The whole bag gripper of a palletizing robot hangs from one plate under the robot's neck. Every kilogram saved in it can be lifted as bag.

From the tool axis, y along the gripper's rails, x across:
- Neck above: 125 diameter, spigot 30 × 5; four M10 threads at ±18, ±50; an 8 mm dowel at x = -32, standing out 10.
- Press cylinder below: four M8 threads at ±71, ±29; two 25 mm guide rods at x = ±62 that rise 14 above its top.
- Two cross bars below, at y = ±210, each with M8 threads at x = -33, 0 and 33.
- M4 fixings: (0, 70), (0, 166), (14, 148), (14, 172), (0, 118).
- Each cross bar pulls down with 1.7 kN at worst.
- 120 a year.

Weight counts here, so the plate is aluminium 6061-T6, plasma-cut, drilled, milled at the spigot's bore and the dowel's slot, and anodised. Its thickness, 15.88 mm, has two reasons. The guide rods rise 14 mm into it and must stay under the neck. And it bends: the narrow part starts 55 mm from the axis, so 1.7 kN × 155 mm / (90 × 15.88² / 6) = 70 MPa, well inside what this alloy bears.

A strip 90 × 470 mm reaches both cross bars. A middle of 210 × 110 mm takes in the cylinder's screws.

The 30 mm bore centres the plate on the neck's spigot. The dowel goes into a slot, 10 × 8.04 mm, so it only fixes the angle and doesn't fight the spigot. The guide rods get 28 mm holes. The cylinder's M8 heads are sunk 9 mm, below the surface. Small fittings screw into M4 threads in the plate.

The part in FreeCAD (millimetres):

```python
"""Top plate."""

import math

import FreeCAD as App
import Part
from FreeCAD import Vector

T16 = 15.88
CLEAR = {3: 3.4, 4: 4.5, 5: 5.5, 6: 6.6, 8: 9, 10: 11, 12: 13.5, 16: 17.5, 20: 22}  # screw holes
COUNTERBORE = {5: 9.5, 8: 14.5, 10: 17.5, 16: 26}
SLIP = 0.04
DOWEL = 8


def ring(d, n, start=0.0):
    angles = [math.radians(start + 360 * k / n) for k in range(n)]
    return [(d / 2 * math.cos(a), d / 2 * math.sin(a)) for a in angles]


def grid(x, y, at=(0, 0)):
    return [(at[0] + i * x / 2, at[1] + j * y / 2) for i in (-1, 1) for j in (-1, 1)]


DOWEL_DEPTH = 12
NECK_SPIGOT = 30
NECK_SCREWS = grid(36, 100)
NECK_PIN = (-32, 0)
TOP_L, TOP_W, TOP_MIDDLE, TOP_R = 470, 90, (210, 110), 10
CROSS_Y = 210
CROSS_SCREWS_X = (-33, 0, 33)
PRESS_SCREWS = grid(142, 58)
PRESS_GUIDES = ring(124, 2)
GUIDE_WAY = 28
LINE_CLAMP_AT = (0, 118)
HOLDER_AT = (30, 160)
HOLDER_SCREWS = [(-16, -12), (-16, 12)]
IO_BLOCK_Y = 118
IO_BLOCK_SCREWS = [(0, -48), (0, 48)]


def holes(points, d, z=0.0, depth=None):
    """Holes along z: through, or blind from the face at z."""
    if depth is None:
        bottom, height = -1, T16 + 2
    else:
        bottom, height = z - depth, depth
    return [Part.makeCylinder(d / 2, height, Vector(x, y, bottom)) for x, y in points]


SINK = 9  # counterbore for an M8 head
DOWEL_SLOT = (DOWEL + 2, DOWEL + SLIP)  # spigots centre the neck and the top plate, the dowels only clock them


def dowel_slot(at, z):
    length, width = DOWEL_SLOT
    r = width / 2
    s = length / 2 - r
    x, y = at
    a, b = Vector(x - s, y - r, z), Vector(x + s, y - r, z)
    c, d = Vector(x + s, y + r, z), Vector(x - s, y + r, z)
    return Part.Face(Part.Wire([
        Part.LineSegment(a, b).toShape(),
        Part.Arc(b, Vector(x + s + r, y, z), c).toShape(),
        Part.LineSegment(c, d).toShape(),
        Part.Arc(d, Vector(x - s - r, y, z), a).toShape(),
    ]))


def plate(x, y):
    return Part.makeBox(x, y, T16, Vector(-x / 2, -y / 2, 0))


TOP_SCREWS = [(x, y) for y in (-CROSS_Y, CROSS_Y) for x in CROSS_SCREWS_X]
TOP_TAPS = [
    *[(x, IO_BLOCK_Y + y) for x, y in IO_BLOCK_SCREWS],
    *[(HOLDER_AT[0] + x, HOLDER_AT[1] + y) for x, y in HOLDER_SCREWS],
    LINE_CLAMP_AT,
]

top = plate(TOP_W, TOP_L).fuse(plate(*TOP_MIDDLE)).removeSplitter()
top = top.makeFillet(TOP_R, [e for e in top.Edges if e.BoundBox.ZLength > T16 / 2])
top = top.cut(holes([(0, 0)], NECK_SPIGOT))
top = top.cut(dowel_slot(NECK_PIN, T16).extrude(Vector(0, 0, -DOWEL_DEPTH)))
top = top.cut(holes(NECK_SCREWS, CLEAR[10]))
top = top.cut(holes(PRESS_GUIDES, GUIDE_WAY))
top = top.cut(holes(PRESS_SCREWS + TOP_SCREWS, CLEAR[8]))
top = top.cut(holes(PRESS_SCREWS, COUNTERBORE[8], T16, SINK))
top = top.cut(holes(TOP_TAPS, 4))

result = top
Part.show(result)
```
